Rental staff should spot the battery of a camera head at a glance, so its black case gets a coloured badge. It carries no load and no text.

- Sits on the case's flat rear face, 76.6 x 70.6 mm with 1.5 mm rounded edges
- Seen through a cage window 68 x 62.5 mm, centred on the case
- The cage's outer face lies 3 mm behind the case; the badge must stay below it so that it doesn't catch
- Fixed without holes in the case, which encloses lithium cells
- Must stand handling and wiping
- Quantity: 300 a year

Thin aluminium sheet suits a badge that needs only an outline and a colour. It is laser-cut from 0.5 mm 5052-H32, tumbled to take off the burr, and painted red. Bonding its flat back to the case needs no hole near the cells.

At 39 mm long and 13.5 mm high it sits well inside the window, and 0.5 mm of thickness leaves 2.5 mm to the cage's outer face. The outline is a ring at one end, 13.5 mm across with a 7.5 mm hole, then a waist of 7.4 mm and a rounded end of 8.5 mm. The ring is 3 mm wide, so no part of the plate is slender enough to bend easily while it is painted and placed.

The part in FreeCAD (millimetres):

```python
"""Battery plate. The red badge plate, left blank."""

import math
import FreeCAD as App
import Part
from FreeCAD import Vector

BADGE_L, BADGE_T, BADGE_EYE, BADGE_HOLE, BADGE_WAIST, BADGE_END = 39, 0.5, 13.5, 7.5, 7.4, 8.5
BADGE_EYE_X = (BADGE_EYE - BADGE_L) / 2

eye, end = BADGE_EYE_X, (BADGE_L - BADGE_END) / 2
root = Vector(eye + BADGE_EYE / 2 * math.sin(math.radians(25)), BADGE_EYE / 2 * math.cos(math.radians(25)), 0)
waist = Vector(BADGE_L / 6, BADGE_WAIST / 2, 0)

# The waist arc aims at the top of the end circle, but first meets that circle
# at the top point's reflection in the line through both centres.
end_centre = Vector(end, 0, 0)
to_top = Vector(0, BADGE_END / 2, 0)
axis = Part.Circle(root, waist, end_centre + to_top).Center - end_centre
axis.normalize()
meet = end_centre + axis * (2 * to_top.dot(axis)) - to_top


def below(p):
    return Vector(p.x, -p.y, p.z)


outline = Part.Wire([
    Part.Arc(root, waist, meet).toShape(),
    Part.Arc(meet, Vector(BADGE_L / 2, 0, 0), below(meet)).toShape(),
    Part.Arc(below(meet), below(waist), below(root)).toShape(),
    Part.Arc(below(root), Vector(-BADGE_L / 2, 0, 0), root).toShape(),
])
plate = Part.Face(outline).extrude(Vector(0, 0, BADGE_T))
hole = Part.makeCylinder(BADGE_HOLE / 2, BADGE_T + 2, Vector(eye, 0, -1))

result = plate.cut(hole)
Part.show(result)
```
